A battery and an action camera ride on the roof of a small ducted drone. This part is that roof. Measure from its centre, with the nose toward -y.

- It screws to six M2.5 posts at (±14.6, ±81.4) and (±25.6, 0).
- Duct walls stand beside it, 43.8 mm in radius about (±53, ±45.8). Their bumper rails end beside its four corners at x = ±18, from y = ±82.7 to ±84.6. The antenna holder, 21 mm wide, stands behind its tail from y = 84.9. Stay clear of them all.
- A 20 mm strap holds the battery, which presses with 7.5 N in a climb. The strap and battery lead mustn't be cut.
- A 19 mm wide flight camera sits below, between y = -66.7 and -77.4, and must be able to look up past the nose.
- The action camera's mount has two hooks, from x = ±2.2 to ±6.2. They catch behind edges running from (±1.5, -62.6) to (±7.6, -58.8) and need 8 mm open ahead of them. In a bump they pull up with 11 N together.
- Lightness matters. Yearly need: 2,000.

Loads here are small, so 1.5 mm 7075-T6 sheet is enough, drilled, routed and chamfered on top in one set-up, then turned over and chamfered below in a second. The battery at mid-span gives 7.5 x 51.2 / 4 = 96 N mm. The windows leave about 20 mm of web there, so the stress is about 13 MPa. The hooks' 11 N bends the narrow waist to about 50 MPa.

The long edges are arcs of 44.1 mm radius, 0.3 mm clear of the ducts. Two strap slots, 22.6 mm long and 2.9 mm wide, stand at x = ±16.4, each with a step outward. The nose has a round notch of 9.6 mm radius for the camera's view. Behind it, two windows end in the slanted edges that the hooks need, with a rib about 3.3 mm wide, measured fore and aft, for their toes.

All outline and window edges, upper and lower, get a 0.2 mm chamfer to spare the strap and lead. The lower ones are worth their second set-up: the strap bends round those of its slots where it passes under the plate, and sharp edges there can cut it and drop the battery.

The model, in FreeCAD:

```python
"""Top plate."""

import math
import FreeCAD as App
import Part
from FreeCAD import Vector

MOTOR_X, MOTOR_Y = 53, 45.8
END_POST_X, END_POST_Y, MID_POST_X = 14.6, 81.4, 25.6
POSTS = [(-END_POST_X, -END_POST_Y), (END_POST_X, -END_POST_Y), (-MID_POST_X, 0), (MID_POST_X, 0), (-END_POST_X, END_POST_Y), (END_POST_X, END_POST_Y)]
TOP_T = 1.5
SCREW_HOLE = 2.7
SPINE_R, SIDE_X, EAR_R = 44.1, 26.8, 3.1  # the spine's edge is an arc about the motor, 0.3 clear of the duct wall
TIP_X, TIP_Y, VEE_Y = 17.6, 85.6, 82.5
CORNER_R, END_WINDOW_R = 1, 1.3
WINDOW_EDGE_R = SPINE_R + 3.1
END_WINDOW = [(1.5, 62.6), (7.6, 58.8), (9.8, 66), (9.8, 80.3), (1.5, 76.2)]
WAIST_WINDOW = [(1, 43.6), (8, 39.2), (8, 55.2), (1, 59.6)]
LONG_WINDOW = [(1, 24.2), (20, 12.6), (20, 27.5), (1, 39.8)]
NECK_X, NECK_Y, SHOULDER_Y, SHOULDER_R = 14.8, 77.5, 79.5, 2.5
NOTCH_R, NOTCH_Y = 9.6, 83.5
HEX_AF, HEX_CORNER = 15.4, 1.5
WEB_SLOT, WEB_SLOT_R = [(1, 14.3), (10.5, 8.3), (13, 12.4), (1, 20)], 2
STRAP_X, STRAP_W, STRAP_L = 16.4, 2.9, 22.6  # for a battery strap up to 20 mm
BUCKLE_X, BUCKLE_L = 22.4, 13.6
TOP_EDGE_BREAK = 0.2  # on upper and lower edges: the strap bends round both
NOSE_WINDOW_Y = 70.5  # the nose windows end behind the notch

ORIGIN, X_AXIS, Y_AXIS, Z_AXIS = Vector(0, 0, 0), Vector(1, 0, 0), Vector(0, 1, 0), Vector(0, 0, 1)


def prism(points):
    """A plate of the full thickness with the given corners."""
    wire = Part.makePolygon([Vector(x, y, 0) for x, y in [*points, points[0]]])
    return Part.Face(wire).extrude(Vector(0, 0, TOP_T))


def disc(x, y, radius, seam=0):
    """A round plate of the full thickness; seam is the angle at which its side closes."""
    at = Vector(x, y, 0)
    return Part.makeCylinder(radius, TOP_T, at).rotated(at, Z_AXIS, seam)


def uprights(shape):
    return [e for e in shape.Edges if e.BoundBox.ZLength > TOP_T / 2]


def nearest(shape, *points):
    """The upright edges nearest to the points."""
    edges = uprights(shape)
    return [min(edges, key=lambda e: math.hypot(e.CenterOfMass.x - x, e.CenterOfMass.y - y)) for x, y in points]


def window(points):
    """A window of the spine; its outer side follows the spine's edge."""
    shape = prism(points).cut(disc(MOTOR_X, MOTOR_Y, WINDOW_EDGE_R))
    return shape.makeFillet(CORNER_R, uprights(shape))


def end_window(reach=TIP_Y):
    shape = prism(END_WINDOW).common(Part.makeBox(TIP_X, reach, TOP_T))
    return shape.makeFillet(END_WINDOW_R, uprights(shape))


def strap_slot():
    left, right = STRAP_X - STRAP_W / 2, STRAP_X + STRAP_W / 2
    end, straight, buckle = STRAP_L / 2, (STRAP_L - STRAP_W) / 2, BUCKLE_L / 2
    inner = [(right, -buckle), (BUCKLE_X, -buckle), (BUCKLE_X, buckle), (right, buckle)]
    side = Part.makePolygon([Vector(x, y, 0) for x, y in [(right, -straight), *inner, (right, straight)]])
    wire = Part.Wire([
        *side.Edges,
        Part.Arc(Vector(right, straight, 0), Vector(STRAP_X, end, 0), Vector(left, straight, 0)).toShape(),
        Part.LineSegment(Vector(left, straight, 0), Vector(left, -straight, 0)).toShape(),
        Part.Arc(Vector(left, -straight, 0), Vector(STRAP_X, -end, 0), Vector(right, -straight, 0)).toShape(),
    ])
    shape = Part.Face(wire).extrude(Vector(0, 0, TOP_T))
    return shape.makeFillet(CORNER_R, nearest(shape, *inner))


web_slot = prism(WEB_SLOT)
web_slot = web_slot.makeFillet(WEB_SLOT_R, nearest(web_slot, *WEB_SLOT[1:3]))
web_slot = web_slot.makeFillet(CORNER_R, nearest(web_slot, WEB_SLOT[0], WEB_SLOT[3]))

hex_r = HEX_AF / 2 / math.cos(math.radians(30))
hexagon = prism([(hex_r * math.cos(math.radians(a)), hex_r * math.sin(math.radians(a))) for a in range(30, 390, 60)])
hexagon = hexagon.makeFillet(HEX_CORNER, uprights(hexagon))

# The right half
upper = [(SIDE_X, MOTOR_Y), (NECK_X, MOTOR_Y), (NECK_X, NECK_Y), (TIP_X, SHOULDER_Y), (TIP_X, TIP_Y), (0, VEE_Y)]
half = prism(upper + [(x, -y) for x, y in reversed(upper)])
half = half.cut([disc(MOTOR_X, MOTOR_Y, SPINE_R), disc(MOTOR_X, -MOTOR_Y, SPINE_R)])
half = half.fuse(disc(MID_POST_X, 0, EAR_R, 180)).removeSplitter()
half = half.makeFillet(CORNER_R, [
    e for e in uprights(half)
    if e.CenterOfMass.x > 0.01 and abs(abs(e.CenterOfMass.y) - SHOULDER_Y) > 0.01
])
half = half.makeFillet(SHOULDER_R, nearest(half, (TIP_X, SHOULDER_Y), (TIP_X, -SHOULDER_Y)))

windows = [window(LONG_WINDOW), window(WAIST_WINDOW), web_slot]
windows += [w.mirror(ORIGIN, Y_AXIS) for w in windows]
windows += [strap_slot(), end_window(), end_window(NOSE_WINDOW_Y).mirror(ORIGIN, Y_AXIS)]
half = half.cut(windows)

# The whole plate
plate = half.fuse(half.mirror(ORIGIN, X_AXIS)).removeSplitter()
plate = plate.cut([hexagon, disc(0, -NOTCH_Y, NOTCH_R, -90)])
plate = plate.makeFillet(2 * CORNER_R, nearest(plate, (-NOTCH_R, -NOTCH_Y), (NOTCH_R, -NOTCH_Y), (0, VEE_Y)))
plate = plate.makeChamfer(TOP_EDGE_BREAK, [e for e in plate.Edges if e.BoundBox.ZLength < TOP_T / 2])
plate = plate.cut([disc(x, y, SCREW_HOLE / 2) for x, y in POSTS])

result = plate
Part.show(result)
```
